- Job: carry shear between the two frame plates of a six-arm drone, from a landing leg's root to the next arm.
- Datum: the frame's centre. The wall stands square to a line running outward from it.
- Plates: 1 mm thick, inner faces 34 mm apart. Each has four 3.3 mm holes at 34 mm pitch, in a row 152.5 mm out, and offers metal from 145 to 160 mm out.
- Arm blocks: 42 mm wide, from 150 to 158 mm out, on axes 30° to each side of the wall's line.
- A speed controller inside reaches 142 mm out.
- Load: a hard landing puts 500 N into the leg, shared by two walls.
- The top plate goes on last and closes the space.
- Inside a vented body, outdoors. 600 a year.

Each wall takes 250 N in shear and must join two plates that can't both be reached from inside. A channel does both: its back is the shear web, and its two 13 mm flanges lie on the plates.

- It is laser-cut and bent from 1.5 mm 5052, which takes the 1.5 mm inside radius.
- Blind rivets go in from outside, four to a flange. Each carries about 250 x 116/34/4 = 213 N, against 500 N for a 3.2 mm aluminium rivet.
- The length is 116 mm. The flange corners then clear the arm blocks by 1.8 mm, so a longer wall would soon touch them.
- The flanges point inward and end 146 mm out, 4 mm from the speed controller.
- Four 18 mm holes take out 4 g. They leave 7 mm between them and 5 mm to each bend.

The sheet beside the end rivets is the place to watch in a drop test.

The part in CadQuery (millimetres):

```python
"""Side wall. A channel that is riveted between the plates: it takes a leg's load in shear to the arm beside it. Its back lies on z = 0, 159 mm out from the frame's centre; z points inward to that centre, and y runs from plate to plate."""

import cadquery as cq

PLATE_GAP = 34
WALL_L = 116
WALL_T = 1.5
WALL_FLANGE = 13
WALL_HOLES, WALL_HOLE_D, WALL_HOLE_PITCH = 4, 18, 25
RIVET_HOLE = 3.3
RIVET_PITCH = 34

RIVET_ROW = [(k - 1.5) * RIVET_PITCH for k in range(4)]

inside = (
    cq.Workplane("XY", origin=(0, 0, WALL_T))
    .box(WALL_L, PLATE_GAP - 2 * WALL_T, WALL_FLANGE - WALL_T, centered=(True, True, False))
    .faces("<Z").edges("|X").fillet(WALL_T)
)
holes = (
    cq.Workplane("XY")
    .rarray(WALL_HOLE_PITCH, 1, WALL_HOLES, 1)
    .circle(WALL_HOLE_D / 2)
    .extrude(WALL_T)
)
rivet_holes = (
    cq.Workplane("XZ")
    .pushPoints([(x, WALL_FLANGE / 2) for x in RIVET_ROW])
    .circle(RIVET_HOLE / 2)
    .extrude(PLATE_GAP / 2, both=True)
)

wall = (
    cq.Workplane("XY")
    .box(WALL_L, PLATE_GAP, WALL_FLANGE, centered=(True, True, False))
    .faces("<Z").edges("|X").fillet(2 * WALL_T)
    .cut(inside)
    .cut(holes)
    .cut(rivet_holes)
)

result = wall
```
